Design a roller for a hand-feeding rail on a press, 240 a year. It turns on a fixed 10 mm steel axle between two side plates that stand 22 mm apart, with their top edges 9 mm above the axle and their ends 13 mm beyond it. The next axle is 47 mm away. Oiled steel sheets of 5 kg slide across, and one roller may briefly carry the full 50 N.

Sheet edges are sharp and would cut a plastic roller, so I turn this one from C45 bar, drill it and blacken it.

At 32 mm across it stands 7 mm above the side plates and 3 mm past their ends, so the sheet touches only rollers. The gap to the next one is 15 mm.

It is 21 mm long, which leaves 1 mm of end play between the plates. The bore is 10.2 mm, 0.2 over the axle. Under 50 N the bearing pressure is 50 / (10 x 21) = 0.24 MPa, so it runs straight on the axle with a drop of oil and needs no bush. Both rims have a 1 mm chamfer, so they don't mark the sheet.

The model, in CadQuery:

```python
"""Rail roller."""

import cadquery as cq

POST = 22
ROLLER_D = 32
ROLLER_W = POST - 1
ROLLER_BORE = 10.2

result = (
    cq.Workplane("XY")
    .cylinder(ROLLER_W, ROLLER_D / 2)
    .edges("%CIRCLE")
    .chamfer(1)
    .faces(">Z")
    .workplane()
    .hole(ROLLER_BORE)
)
```
